This is the floor and backbone of a two-wheel balancing robot; everything else is fixed to it. We need 300 a year, for indoor use. Positions are from the plate's middle, with x along the wheel axle.
- It fits inside a shell measuring 346 x 186 mm inside, with 25 mm corners. The shell has M4 threads above the plate at x = 0 and ±120, y = ±86.
- Two axle blocks, 40 x 44 mm, stand at x = ±148. Each has four M6 screws from below on 24 x 30 mm, and two 4 mm dowels at y = ±15 that reach 3.5 mm down.
- Brackets take M4 screws at x = -146, -88, 81 and 139, y = ±70.5, and at x = -49 and 9, y = -17 and 41.
- Cable clips and a fuse take M4 screws at (-55, -46), (-10, -46) and (-36, -56).
- Each wheel pushes up with 48 N, 60 mm outside its block's middle, and the body's 96 N is spread between the blocks. Bumps multiply this by five and add 80 N sideways at the floor, 69 mm below the plate.

The plate works as a beam between the two blocks. The wheels give 48 N x 60 mm = 2.9 N m at each block, and the spread load raises that to about 6.4 N m in the middle. In 4 mm sheet, less the two holes there, the stress is about 14 MPa, or 70 MPa at a fivefold bump. At a block's inner edge, the bump's 240 N x 80 mm and 80 N x 71 mm, spread over 44 mm, give up to 210 MPa. Aluminium 5052-H32 would yield there unless the load spreads wider, which is to be tested. A 3 mm plate would bend 2.4 times as far and let the wheels lean.

A flat plate with many holes suits laser cutting. It measures 344.6 x 184.6 mm, which leaves 0.7 mm all round in the shell. The M4 holes are 4.5 mm and the M6 holes 6.6 mm, so the screws never fight over position. The four dowel holes set the axles in line, so they are drilled and reamed to 4.1 mm after cutting. At 4 mm the plate also hides the dowels' 3.5 mm.

The model, in CadQuery:

```python
"""Base plate. It nests in the shell and stands 2 proud of its lower edge."""

import cadquery as cq

SHELL_L = 350
SHELL_W = 190
SHELL_R = 27
SHELL_T = 2
PANEL_GAP = 0.7
TAB_HOLE = 7
TAB_PITCH = 120
TAB_Y = SHELL_W / 2 - SHELL_T - TAB_HOLE
TABS = [(i * TAB_PITCH, j * TAB_Y) for i in (-1, 0, 1) for j in (-1, 1)]
BASE_T = 4
BLOCK_X = 148
BLOCK_HOLES = (24, 30)
DOWEL_SLIP = 4.1
CLIP_Y = -34
CLIP_XS = (-55, -10)
CLIP_REACH = 12
MAIN_FUSE_X = -36
FUSE_Y = -69
FUSE_EAR = 13
BATTERY_X, DRIVER_X = -117, 110
DECK_HOLES = (58, 141)
CARRIER_AT = (-20, -7)
BOARD_BRACKETS_Y, BOARD_BRACKETS_SPAN = 12, 58  # behind the left motor's leads
CLEAR = {2: 2.4, 2.5: 2.9, 3: 3.4, 4: 4.5, 6: 6.6}


def grid(dx, dy, x=0, y=0):
    return [(x + i * dx / 2, y + j * dy / 2) for i in (-1, 1) for j in (-1, 1)]


def shell_outline(inset):
    """The shell's outside, set in all round."""
    return (
        cq.Sketch()
        .rect(SHELL_L - 2 * inset, SHELL_W - 2 * inset)
        .vertices()
        .fillet(SHELL_R - inset)
        .reset()
    )


BLOCK_SCREWS = [p for i in (-1, 1) for p in grid(*BLOCK_HOLES, i * BLOCK_X)]
BLOCK_DOWELS = [(i * BLOCK_X, j * BLOCK_HOLES[1] / 2) for i in (-1, 1) for j in (-1, 1)]
BRACKET_PAIRS = [(BATTERY_X, 0, DECK_HOLES[1]), (DRIVER_X, 0, DECK_HOLES[1]), (CARRIER_AT[0], BOARD_BRACKETS_Y, BOARD_BRACKETS_SPAN)]  # middle, and span of the screws
BRACKET_SCREWS = [p for x, y, span in BRACKET_PAIRS for p in grid(DECK_HOLES[0], span, x, y)]
CLIP_SCREWS = [(x, CLIP_Y - CLIP_REACH) for x in CLIP_XS] + [(MAIN_FUSE_X, FUSE_Y + FUSE_EAR)]

plate = cq.Workplane("XY").placeSketch(shell_outline(SHELL_T + PANEL_GAP)).extrude(BASE_T)
for d, places in (
    (CLEAR[6], BLOCK_SCREWS),
    (CLEAR[4], TABS + BRACKET_SCREWS + CLIP_SCREWS),
    (DOWEL_SLIP, BLOCK_DOWELS),
):
    plate = plate.faces(">Z").workplane(origin=(0, 0, 0)).pushPoints(places).hole(d)

result = plate
```
